- Job: tell a moving camera carriage's inductive switch that the end of the track is near, and keep telling it until the carriage stops.
- Switch: 12 mm diameter, 4 mm range on steel. Its face passes 32 mm above the track's cross ties.
- Datum: the outer of two ties, 680 mm apart. Each has an M6 thread 21 mm to the outer side of the switch's line.
- The signal must start 810 mm inward of the datum and last to 340 mm outward of it.
- A block on the carriage passes 13 mm to the inner side of the switch's line.
- No working load, but rain, mud and careless feet.
- 24 a year.

The switch needs a long, straight steel target that stands well above its fixings. Steel gives the switch its full range, and a laser-cut strip with two bends needs no special tool at 24 a year.

The section is a Z in 2 mm sheet. Its top is 20 mm wide, so it covers the 12 mm switch with 4 mm to spare each side, one of them taken up by the bend, and still clears the passing block by 3 mm. At 30 mm high it leaves a 2 mm gap, half the switch's range. The upright web stiffens the strip over the 680 mm between ties.

The foot turns outward, away from the block, and has two 6.6 mm holes. The length is 1170 mm: 810 mm inward of the datum and 360 mm outward, 20 mm more than the switch needs. Both bends have a 2 mm inside radius. Paint protects the steel.

The part in CadQuery (millimetres):

```python
"""Limit flag. A steel Z on two ties; y runs from its outer end, and the switch passes over x = 0."""

import cadquery as cq
from cadquery.selectors import NearestToPointSelector

SECTION = 2000
TIE_STEP = 660
FLAG, FLAG_T, FLAG_FOOT, FLAG_SCREW, FLAG_START = (20, 1170, 30), 2, 31, 21, 300
GUARD_R = 2
CLEAR = {3: 3.4, 4: 4.5, 5: 5.5, 6: 6.6, 8: 9, 10: 11}

FLAG_HOLES = [(FLAG_SCREW, y - FLAG_START) for y in (TIE_STEP, SECTION - TIE_STEP)]

width, length, height = FLAG
web, t = width / 2, FLAG_T


def corners(*points):
    first, second = (NearestToPointSelector((x, length / 2, z)) for x, z in points)
    return first + second


flag = (
    cq.Workplane("XZ")
    .polyline([(-web, height), (web, height), (web, t), (FLAG_FOOT, t), (FLAG_FOOT, 0), (web - t, 0), (web - t, height - t), (-web, height - t)])
    .close()
    .extrude(-length)
    .edges(corners((web, height), (web - t, 0)))
    .fillet(GUARD_R + t)
    .edges(corners((web, t), (web - t, height - t)))
    .fillet(GUARD_R)
    .copyWorkplane(cq.Workplane("XY", origin=(0, 0, t)))
    .pushPoints(FLAG_HOLES)
    .hole(CLEAR[6], t)
)

result = flag
```
